On top of a rover's mast, a 4 kg turning camera head needs a base whose seats for its motor and its bearing housing lie on one axis within 0.02 mm. Take that axis as the datum. Two 20 mm posts end under the part, 75 mm to each side; their clamps are screwed on from below with M4 at 66 and 84 mm to each side, 16 mm behind the axis. The housing above is 60 mm across, with four M4 threads on a 50 mm circle. The motor below has a 20 mm pilot and four M3 threads on a 25 mm square. A sun sensor stands 130 mm to the left and 20 mm back, on two M3 threads 20 mm apart across the rover. Clips with M4 screws must hold cables on both sides, outside the 170 mm radius that the head sweeps. Bumps reach 3 g; two are needed a year.

The cable clips set the length: 400 mm puts them 200 mm from the axis, 30 mm beyond the head's sweep. They screw into the end faces, so the top stays free. The width is 80 mm, which leaves 10 mm round the housing.

I mill it from 10 mm 6061-T6 plate and anodise it. A 60 mm recess, 2 mm deep, centres the housing, and a 20 mm bore in its floor centres the motor. Both are bored in one clamping, which gives the 0.02 mm. Housing and motor each have a few hundredths of a millimetre of play in their seats, so the motor's shaft must centre the housing before its screws are tightened.

The motor's screws go in from above, under the housing, so their heads are sunk 3.5 mm. That leaves 4.5 mm under them.

At 3 g the head weighs 118 N. Over the 150 mm between the posts that bends the plate with 4.4 N m, or about 8 MPa across the middle, less its bore and two screw holes; 6061-T6 yields at about 240 MPa. Were the whole span as weak as that middle, it would sag about 0.04 mm, so the plate keeps the cameras steady. The clamps' M4 threads use the plate's full thickness.

The model, in CadQuery:

```python
"""Mast platform."""

import math
import cadquery as cq

PITCH = {2.5: 0.45, 3: 0.5, 4: 0.7, 5: 0.8, 6: 1, 8: 1.25}
CLEARANCE = {2.5: 2.9, 3: 3.4, 4: 4.5, 5: 5.5, 6: 6.6, 8: 9}
COUNTERBORE = {3: 6, 4: 8, 5: 10}
MAST_Y = 75
CLAMP_FIXING = (16, 9)
PLATFORM = (80, 400, 10)
SUN_SENSOR_AT = (20, -130)
SUN_SENSOR_PITCH = 20
CABLE_CLIP_X = (-24, 30)
PAN_D = 60
PAN_RECESS = 2
PAN_PCD = 50
PAN_PILOT = 20
PAN_PITCH = 25


def tapped_tool(at, side, m, length):
    """A blind tapped hole along y, into the metal from the given side. Threads are plain, at their major diameter."""
    r, depth = m / 2, length + 3 * PITCH[m]
    core = r - PITCH[m] / 2
    tip = depth + core * math.tan(math.radians(20))
    corners = [(0, 0), (r, 0), (r, -side * length), (core, -side * length), (core, -side * depth), (0, -side * tip)]
    return cq.Workplane("XY", origin=at).polyline(corners).close().revolve(360, (0, 0), (0, 1))


CLAMP_SCREWS = [(CLAMP_FIXING[0], y + side * CLAMP_FIXING[1]) for y in (-MAST_Y, MAST_Y) for side in (-1, 1)]  # from the mast's plane
PLATFORM_LOW = -PLATFORM[2]
SUN_SENSOR_SCREWS = [(SUN_SENSOR_AT[0], SUN_SENSOR_AT[1] + side * SUN_SENSOR_PITCH / 2) for side in (-1, 1)]

platform = (
    cq.Workplane("XY")
    .rect(*PLATFORM[:2])
    .extrude(PLATFORM_LOW)
    .edges("|Z")
    .fillet(3)
)

# pan seat and its lead-in chamfer
platform = (
    platform.faces(">Z")
    .workplane(origin=(0, 0, 0))
    .hole(PAN_D, PAN_RECESS)
    .faces(">Z")
    .edges(cq.selectors.RadiusNthSelector(-1))
    .chamfer(0.3)
)

# pilot and pan fixings, from the floor of the recess
platform = (
    platform.faces(">Z")
    .workplane(offset=-PAN_RECESS, origin=(0, 0, 0))
    .tag("recess")
    .hole(PAN_PILOT)
    .workplaneFromTagged("recess")
    .rarray(PAN_PITCH, PAN_PITCH, 2, 2)
    .cboreHole(CLEARANCE[3], COUNTERBORE[3], 3.5)
    .workplaneFromTagged("recess")
    .polarArray(PAN_PCD / 2, 0, 360, 4)
    .hole(CLEARANCE[4])
)

# clamp and sun sensor screws
platform = (
    platform.faces(">Z")
    .workplane(origin=(0, 0, 0))
    .tag("top")
    .pushPoints(CLAMP_SCREWS)
    .hole(4)
    .workplaneFromTagged("top")
    .pushPoints(SUN_SENSOR_SCREWS)
    .hole(CLEARANCE[3])
)

# cable clip screws, in the ends
for x, side in zip(CABLE_CLIP_X, (1, -1)):
    platform = platform.cut(tapped_tool((x, side * PLATFORM[1] / 2, PLATFORM_LOW / 2), side, 4, 9))

result = platform
```
